- Takes the moving end of a drag chain on a laser cutter's gantry, and guides the lines that leave it.
- Datum: x from the beam's middle, y rearward from its front face, z from its mid-height.
- Beam: top face at z 68, y 0 to 50, with M4 threads at x -188, y 13 and 37.
- Chain end: hangs under a flat face at z 195, held by two M4 screws from below at x -253 and -233, y 30.
- Up to three bundles, 10 mm apart, turn to run along x; they are tied at x -194, y 101, just under z 195.
- One bundle drops to a motor; it is tied at x -202, y 112, z 105.
- Room: a wall at x -270, which the gantry runs along.
- Load: about 1 kg of chain and lines at 4.9 m/s²; allow 10 N in any direction.
- 300 a year.

The chain ends 127 mm above the beam and outboard of the threads, so the natural form is a Z: a foot on the beam, an upright web and a shelf. It is 2 mm DC01, 40 mm wide, cut and folded twice. A sideways 10 N bends it most at the foot's screw holes: 10 x 127 / 20.7 mm³ = 61 MPa, which is harmless.

The shelf stops at x -264, 6 mm from the wall. Pressed-in nuts receive the chain's screws, because nobody can hold a loose nut up there.

Two wings grow from the same blank. The shelf runs back to y 126 and turns inward, with four slots that leave three bridges for ties. The web sends back a tongue 30 mm high with one bridge for the lines that drop. Behind the web, the shelf's edge keeps 6 mm off the fold line, so the bend stays free.

The part in CadQuery (millimetres):

```python
"""Y chain carrier. Behind the beam, one wing holds the lines that turn to the X chain, the other those that drop to the X motor."""

import cadquery as cq


def both(half, mid=0):
    return (mid - half, mid + half)


CLEARANCE = {3: 3.4, 4: 4.5, 4.2: 4.5, 5: 5.5, 6: 6.6, 8: 9}
CLINCH = {3: (4.2, 6.35, 1.5), 4: (5.4, 7.9, 2)}  # self-clinching nuts for 2 mm sheet: hole, and diameter and height of the body
WALL = 2
PLATE = 3
PLINTH_Z = (17, 27)
BOTTOM = PLINTH_Z[1]
MID_X = 52  # middle of chamber, table and source
CHAMBER = both(270, MID_X)
CAB_Z = (BOTTOM + 6, 776)
CROSS_TUBE = (60, 40, 3)
GIRDER = (100, 60, 4)
GIRDER_Z = CAB_Z[0] + CROSS_TUBE[1]
PAD_T = 10
PAD_Z = GIRDER_Z + GIRDER[1] + PAD_T
SCREW_H = 25
NUT_TOP = 35
SADDLE_ROOF = 16
BEAM_HALF = 261
BEAM_DEEP = 50
BEAM_TOP = 68
GANTRY_HALF = BEAM_HALF + PLATE  # 6 clear of the chamber's walls
BEAM_Z = PAD_Z + SCREW_H + NUT_TOP + SADDLE_ROOF + BEAM_TOP
CHAIN_OUT = (19, 41)
CHAIN_R = 48
LINK = 26
CHAIN_FOOT = 18
CHAIN_RISE = 2 * CHAIN_R + 1  # between the pins of its two straights
CHAIN_H = CHAIN_RISE + CHAIN_OUT[0]
CHAIN_TRAY_Z = 366
CARRIER_X = -204
CARRIER_HALF = 20
CARRIER_FOOT = 26
WING_HALF = 15
LANE = 10
TURN_TIES, DROP_TIES = (-194, 101, CHAIN_TRAY_Z + CHAIN_H - BEAM_Z), (CARRIER_X + WALL, 112, 105)  # on the wings of the Y chain's carrier
TIE_H = 4.5
Y_CHAIN_SCREWS = [(x, BEAM_DEEP / 2 - LINK / 2 + CHAIN_FOOT) for x in both(10, CHAMBER[0] + 27 - MID_X)]
Y_CARRIER_SCREWS = [(-188, y) for y in both(12, BEAM_DEEP / 2)]

top, ys = TURN_TIES[2], both(CARRIER_HALF, BEAM_DEEP / 2)
root, tip, back = CARRIER_X - 3 * WALL, TURN_TIES[0] + LANE, TURN_TIES[1] + 2.5 * LANE

# Bent sheet, from the chain's end down to the beam
sheet = (
    cq.Workplane("XZ", origin=(0, ys[1], 0))
    .polyline([
        (-GANTRY_HALF, top),
        (CARRIER_X, top),
        (CARRIER_X, BEAM_TOP),
        (CARRIER_X + CARRIER_FOOT, BEAM_TOP),
        (CARRIER_X + CARRIER_FOOT, BEAM_TOP + WALL),
        (CARRIER_X + WALL, BEAM_TOP + WALL),
        (CARRIER_X + WALL, top + WALL),
        (-GANTRY_HALF, top + WALL),
    ])
    .close()
    .extrude(ys[1] - ys[0])
)
for x, z, r in (
    (CARRIER_X, top, WALL),
    (CARRIER_X + WALL, top + WALL, 2 * WALL),
    (CARRIER_X + WALL, BEAM_TOP + WALL, WALL),
    (CARRIER_X, BEAM_TOP, 2 * WALL),
):
    sheet = sheet.edges(cq.selectors.NearestToPointSelector((x, BEAM_DEEP / 2, z))).fillet(r)

# Wing for the lines that turn to the X chain
turn_wing = (
    cq.Workplane("XY", origin=(0, 0, top))
    .polyline([
        (-GANTRY_HALF, ys[1]),
        (root, ys[1]),
        (root, back - 5 * LANE),
        (tip, back - 5 * LANE),
        (tip, back),
        (-GANTRY_HALF, back),
    ])
    .close()
    .extrude(WALL)
    .edges("|Z and >X").fillet(5)
    .edges(cq.selectors.NearestToPointSelector((root, back - 5 * LANE, top + WALL / 2))).fillet(5)
    .edges("|Z and <X and >Y").fillet(50)
)

# Wing for the lines that drop to the X motor
low, high = both(WING_HALF, DROP_TIES[2])
drop_wing = (
    cq.Workplane("XY")
    .box(WALL, back - ys[1], high - low, centered=False)
    .translate((CARRIER_X, ys[1], low))
    .edges("|X and >Y").fillet(5)
)

# Bridges side by side, for cable ties
turn_slots = cq.Workplane("XY", origin=TURN_TIES).rarray(1, LANE, 1, 4).box(6, 4, 2 * TIE_H)
drop_slots = cq.Workplane("YZ", origin=DROP_TIES).rarray(LANE, 1, 2, 1).box(4, 6, 2 * TIE_H)

# Clearance holes in the foot, and holes for clinch nuts in the shelf, above the chain's end
foot_holes = cq.Workplane("XY", origin=(0, 0, BEAM_TOP)).pushPoints(Y_CARRIER_SCREWS).circle(CLEARANCE[4] / 2).extrude(WALL)
nut_holes = cq.Workplane("XY", origin=(0, 0, top)).pushPoints(Y_CHAIN_SCREWS).circle(CLINCH[4][0] / 2).extrude(WALL)

carrier = (
    sheet.union(turn_wing)
    .union(drop_wing)
    .cut(turn_slots)
    .cut(drop_slots)
    .cut(foot_holes)
    .cut(nut_holes)
)

result = carrier
```
